This part carries the low-voltage winding of a 20 kHz transformer and slides, wound, into a cast high-voltage coil.

Interfaces, from the core's axis:
- The core's round leg is 30 in diameter and may stray by 0.5 mm after firing. Tape can take up the play.
- The core's window is 71 mm long.
- The cast coil has a 49 mm bore.
- The winding is 26 turns of litz wire 2.8 mm thick, in two layers, with 1 mm of film over it.
- Both wire ends leave at the same end, below the core's yoke, which reaches 15 mm below the axis.

Conditions: 310 V from the bridge, which rings up to 500 V across the winding before the control board trips, 9 A, and up to 100 °C at the wire. The finished winding is soaked in varnish. 500 are needed a year.

Between a 30 mm leg and a 49 mm bore there are 9.5 mm of radius for tube, wire and film. The bore is 31 mm, so a stray leg still enters and tape centres it. A 1.75 mm wall brings the winding floor to 34.5 mm. Two layers and the film then reach 34.5 + 4 × 2.8 + 2 = 47.7 mm, under cheeks of 48.7 mm, which protect the film while the bobbin slides in.

The length is 70 mm, 1 mm less than the window. The 3 mm cheeks leave 64 mm for wire.

Two 3.5 mm holes in one cheek lie 19.5 mm below the axis and 6 mm apart. The wires come out just above the winding floor and clear the yoke.

Phenolic laminate insulates, stands the heat and takes varnish. At 500 a year it is turned from tube, and the holes are drilled in a jig; no mould is needed.

The part in CadQuery (millimetres):

```python
"""Primary bobbin."""

import cadquery as cq

SIDES = (1, -1)
COIL_L = 70
CHEEK = 3
PRIMARY_BORE = 31
PRIMARY_IN = 34.5
PRIMARY_CHEEK_D = 48.7
LEAD_HOLE = 3.5
LEAD_HOLES = [(s * 3, -19.5) for s in SIDES]


def rod(d, z0, z1, points=((0, 0),)):
    """Round bosses or holes along z."""
    return (
        cq.Workplane("XY", origin=(0, 0, z0))
        .pushPoints(points)
        .circle(d / 2)
        .extrude(z1 - z0)
    )


bobbin = rod(PRIMARY_IN, -COIL_L / 2, COIL_L / 2)
for s in SIDES:
    bobbin = bobbin.union(
        rod(PRIMARY_CHEEK_D, s * (COIL_L / 2 - CHEEK), s * COIL_L / 2)
    )
bobbin = bobbin.cut(rod(PRIMARY_BORE, -COIL_L / 2, COIL_L / 2))
bobbin = bobbin.cut(rod(LEAD_HOLE, -COIL_L / 2, CHEEK - COIL_L / 2, LEAD_HOLES))

result = bobbin
```
